Opens and closes the suction shut-off valve of a refrigeration compressor. Distances run along the spindle from the centre of the gas port, "ahead" meaning toward the pipe.

- Front seat: 24 mm bore with a 1 mm, 45 degree chamfer, 13 mm ahead.
- Back seat: flat step round a 14 mm opening, 13 mm behind.
- Chamber between the seats: 31.5 mm bore. The gas port is 24 mm wide; when open, at least 12 mm of it must be clear.
- Body thread: M12 × 1.25, from 22 to 58 mm behind.
- Packing for a 10 mm stem, from 58 to 63.5 mm behind; gland up to 74 mm.
- The closed cap leaves room up to 97 mm behind.
- Fitters turn it with an 8 mm square key, at up to 25 Nm.
- Pressure 19 bar; refrigerant and oil.
- 6,000 a year.

The key's torque decides the material. In an 8 mm square, 25 Nm makes 25,000 / (0.208 × 8³) = 235 MPa of shear, more than mild steel bears. Tempered 42CrMo4 bears it, and the spindle is turned from bar in one piece and blackened.

The disc is 28 mm across. Its front edge has a 3 mm, 45 degree cone that lies in the seat's chamfer. Its flat back closes on the step behind. Between the two it travels 17 mm.

Fully open, the disc's front stands 2 mm behind the port's centre. It hides part of the port but leaves 14 mm clear.

The M12 thread is 32 mm long, so that 9 mm is still engaged with the valve shut. A 10 mm neck between disc and thread gives the threading tool its run-out. The 10 mm stem passes the packing and ends 96 mm behind the port, 1 mm short of the cap, with the square on its last 6 mm.

The model, in OpenSCAD:

```openscad
// Suction spindle.

$fn = 96;
eps = 0.01;

// Suction valve
seat = 24;
back = -13;
room = 9;
socket = 19;
disc = 11;
half = 32;
valve_tip = 100;

STEM_D = 10;
SQUARE = 8;
SQUARE_L = 6;
ENGAGED = 9;

// From the back seat to where the disc's cone lies in the front seat's chamfer.
spindle_travel = half - socket - (back + disc - 2);

// Along the spindle, from the middle of the port: end of the spindle's thread.
thread_end = back - room - ENGAGED - spindle_travel;

rim = seat / 2 + 2;
tip = 4 - valve_tip;
face = back + disc;

module spindle() {
    rotate_extrude()
        polygon([
            [0, face],
            [rim - 3, face],
            [rim, face - 3],
            [rim, back],
            [5, back],
            [5, back - 3],
            [6, back - 3],
            [6, thread_end + 1],
            [STEM_D / 2, thread_end],
            [STEM_D / 2, tip + 0.5],
            [STEM_D / 2 - 0.5, tip],
            [0, tip],
        ]);
}

module around_square() {
    translate([0, 0, tip - eps])
        linear_extrude(SQUARE_L + eps)
            difference() {
                circle(r = STEM_D);
                square(SQUARE, center = true);
            }
}

difference() {
    spindle();
    around_square();
}
```
